Design the collet that grips a 12.7 mm h6 cutter shank in an ER32 chuck, and 12.0 mm shanks too, springing back each time; 20,000 a year are needed, for wet cutting. On the standard 40 mm length and 33 mm largest diameter, measured from the front face, it meets the chuck's socket (8° a side) at 32 mm diameter 12.7 mm back, the nut's 30° seat at 33 mm diameter 5.1 mm back, and the nut's extraction lip in a groove 3.6 mm wide, with a 29.2 mm root and its front wall 5.5 mm back. The nut thrusts with 17 kN and pulls with 2 kN, while the shank, at least 30 mm in and sometimes right through, must hold 40 N·m and run within 0.025 mm, 40 mm out.

The bore must close 0.7 mm and stay parallel, so slots enter from both ends in turn, six from each. On a 12.0 mm shank each narrows by π × 0.7 / 6 = 0.37 mm of its 0.8 mm.

The slots' floors are arcs of a 50 mm saw. They leave webs 0.8 mm long on the nose cone and 2.2 mm at the outside of the tail, which keeps the fingers long and their bending stress low. Two bore reliefs, 19 mm across and 7 mm from the ends, remove the feather edges where the arcs would meet the bore. A shank 30 mm in still covers 25 mm of land.

The steel is 100Cr6 at 50 HRC, both spring and wearing face. It is turned from bar, then sawn with a thin tie left in each slot, hardened, and ground while still rigid; the ties are cut last. A 0.8 mm chamfer behind the groove lets the nut's lip tilt in.

The part in CadQuery (millimetres):

```python
"""Collet. Z runs forward from the rear face; the front face, from which the brief measures back, is at z = 40."""

from math import radians, sqrt, tan
import cadquery as cq

LENGTH = 40
OUTER_D = 33
TAPER_ANGLE = 8  # a side; seats in the chuck
GAUGE_D = 32  # the chuck's mouth
GAUGE_BEHIND_LEDGE = 7.2
NOSE_ANGLE = 30  # a side; takes the nut's thrust
NOSE_LENGTH = 5.5
GROOVE_WIDTH = 3.6  # the nut's lip pulls on its front wall, the ledge
GROOVE_D = 29.2
BORE_D = 12.7  # runs right through
RELIEF_D = 19
RELIEF_WIDTH = 3
RELIEF_SETBACK = 7  # from each end face
RELIEF_FILLET = 0.5
NOSE_LAND = 0.4
SHOULDER_CHAMFER = 0.8
GROOVE_FILLET = 0.4
BORE_CHAMFER = 0.5  # at the mouths and the reliefs' edges
REAR_CHAMFER = 0.5
SLOTS = 6  # from each end
SLOT_WIDTH = 0.8
FRONT_WEB = 0.8  # left on the nose cone, ahead of a rear slot
REAR_WEB = 2.2  # left on the taper, behind a front slot
SAW_D = 50  # the slots' floors are arcs of the slitting saw
SAW_OFFSET = 27  # its centre from the axis
LEDGE_Z = LENGTH - NOSE_LENGTH
NOSE_Z = LEDGE_Z + NOSE_LAND
SHOULDER_Z = LEDGE_Z - GROOVE_WIDTH
GAUGE_Z = LEDGE_Z - GAUGE_BEHIND_LEDGE
RELIEF_ZS = (RELIEF_SETBACK + RELIEF_WIDTH / 2, LENGTH - RELIEF_SETBACK - RELIEF_WIDTH / 2)
SLOT_PITCH = 180 / SLOTS


def taper_r(z):
    return GAUGE_D / 2 + (z - GAUGE_Z) * tan(radians(TAPER_ANGLE))


def nose_r(z):
    return OUTER_D / 2 - (z - NOSE_Z) * tan(radians(NOSE_ANGLE))


def saw_lead(r):
    """How far the saw's rim runs ahead of its centre, at r from the collet's axis."""
    return sqrt((SAW_D / 2) ** 2 - (SAW_OFFSET - r) ** 2)


FRONT_SLOT_STOP = REAR_WEB + saw_lead(taper_r(REAR_WEB))
REAR_SLOT_STOP = LENGTH - FRONT_WEB - saw_lead(nose_r(LENGTH - FRONT_WEB))


def at_radius(r):
    return lambda v: abs(v.X - r) < 1e-6


section = (
    cq.Sketch()
    .polygon([
        (BORE_D / 2, 0), (taper_r(0), 0), (taper_r(SHOULDER_Z), SHOULDER_Z),
        (GROOVE_D / 2, SHOULDER_Z), (GROOVE_D / 2, LEDGE_Z), (OUTER_D / 2, LEDGE_Z),
        (OUTER_D / 2, NOSE_Z), (nose_r(LENGTH), LENGTH), (BORE_D / 2, LENGTH), (BORE_D / 2, 0),
    ])
    .push([(0, z) for z in RELIEF_ZS])
    .rect(RELIEF_D, RELIEF_WIDTH, mode="s")
    .reset()
    .vertices().filter(at_radius(RELIEF_D / 2)).fillet(RELIEF_FILLET).reset()
    .vertices().filter(at_radius(BORE_D / 2)).chamfer(BORE_CHAMFER).reset()
    .vertices().filter(at_radius(taper_r(0))).chamfer(REAR_CHAMFER).reset()
    .vertices().filter(at_radius(taper_r(SHOULDER_Z))).chamfer(SHOULDER_CHAMFER).reset()
    .vertices().filter(at_radius(GROOVE_D / 2)).fillet(GROOVE_FILLET).reset()
)
collet = cq.Workplane("XZ").placeSketch(section).revolve(360, (0, 0, 0), (0, 1, 0))

# Rear slots, then front slots midway between them
for angle, start, stop in ((0, -LENGTH, REAR_SLOT_STOP), (SLOT_PITCH, 2 * LENGTH, FRONT_SLOT_STOP)):
    slot = (
        cq.Workplane("XZ")
        .moveTo(SAW_OFFSET, start)
        .slot2D(2 * abs(stop - start) + SAW_D, SAW_D, 90)
        .extrude(SLOT_WIDTH / 2, both=True)
    )
    for i in range(SLOTS):
        collet = collet.cut(slot.rotate((0, 0, 0), (0, 0, 1), angle + i * 360 / SLOTS))

result = collet
```
